One pole of a meter terminal needs a conductor from the coil's tail to two wire clamps, one at each end. Heights count from the wires' common axis, y from mid-length.
- Current: 6 A continuous.
- Wires of 1.5 to 4 mm² enter from both ends and are pressed up against its underside at z = 0.8.
- Each clamp spring has a window 3.2 wide that slips over the conductor's end; its heel, 7 wide near mid-length, rests on top.
- Chamber: 7.3 wide, ends at y = ±16.4.
- Coil tail: two twisted 1.0 mm wires, 2.2 across, arriving at z = -9.1, beside the chamber's far wall; the joint must not rely on solder against pull.
- Dry indoor air, -5 to 50 °C.
- 200,000 a year.

Copper carries the current and gives the wire a good contact face; tin keeps that face clean and takes solder. The bar is stamped and bent from 1 mm strip, then tinned.

The middle is a plate 7 x 26 mm that carries the springs' heels. At each end a tongue 2.9 wide passes the 3.2 mm spring window. At 6 A its 2.9 mm² carries 2.1 A/mm². The tips bend up 25°, so that an entering wire slides underneath.

A tag 5.4 wide turns down at one side to z = -11.1. Its fork, 2.3 wide, takes the 2.2 mm tail, and the two wires are spread behind it so that the copper holds the pull. A cut-out leaves 1.2 mm free beside each edge of the tag for its bend. The inside bend radius is one thickness.

The model, in CadQuery:

```python
"""Current bar. A tongue at each end passes through a spring; a forked solder tag reaches down out of the terminal body."""

import math
import cadquery as cq

STRIP_W, BAR_T, BAR_Z, BAR_Y, TONGUE_W, TIP_Y, TIP_ANGLE, TIP_L = 7, 1, 0.8, 13, 2.9, 14.4, 25, 1
TAG_W, TAG_LOW, FORK_W, FORK_Z, RELIEF_X, RELIEF_W, PUNCH_R = 5.4, -11.1, 2.3, -9.1, 1, 1.2, 0.5

middle, r = BAR_Z + BAR_T / 2, 1.5 * BAR_T
tag = STRIP_W / 2 - BAR_T / 2
bend = math.radians(TIP_ANGLE)

tongue_path = (
    cq.Workplane("YZ")
    .moveTo(0, middle)
    .lineTo(TIP_Y, middle)
    .tangentArcPoint((r * math.sin(bend), r * (1 - math.cos(bend))))
    .polarLine(TIP_L, TIP_ANGLE)
)
tongues = (
    cq.Workplane("XZ", origin=(0, 0, middle))
    .rect(TONGUE_W, BAR_T)
    .sweep(tongue_path)
    .mirror("XZ", union=True)
)

strip = (
    cq.Workplane("XY", origin=(0, 0, middle))
    .box(STRIP_W, 2 * BAR_Y, BAR_T)
    .edges("|Z")
    .fillet(PUNCH_R)
)
relief = (
    cq.Workplane("XY", origin=(RELIEF_X + STRIP_W / 2, 0, middle))
    .box(STRIP_W, TAG_W + 2 * RELIEF_W, BAR_T)
    .edges("|Z")
    .fillet(PUNCH_R)
)

tag_path = (
    cq.Workplane("XZ")
    .moveTo(0, middle)
    .lineTo(tag - r, middle)
    .tangentArcPoint((r, -r))
    .lineTo(tag, TAG_LOW)
)
solder_tag = (
    cq.Workplane("YZ", origin=(0, 0, middle))
    .rect(TAG_W, BAR_T)
    .sweep(tag_path)
)
fork = (
    cq.Workplane("YZ", origin=(0, 0, TAG_LOW))
    .slot2D(2 * (FORK_Z - TAG_LOW) + FORK_W, FORK_W, 90)
    .extrude(STRIP_W)
)

result = tongues.union(strip).cut(relief).union(solder_tag).cut(fork)
```
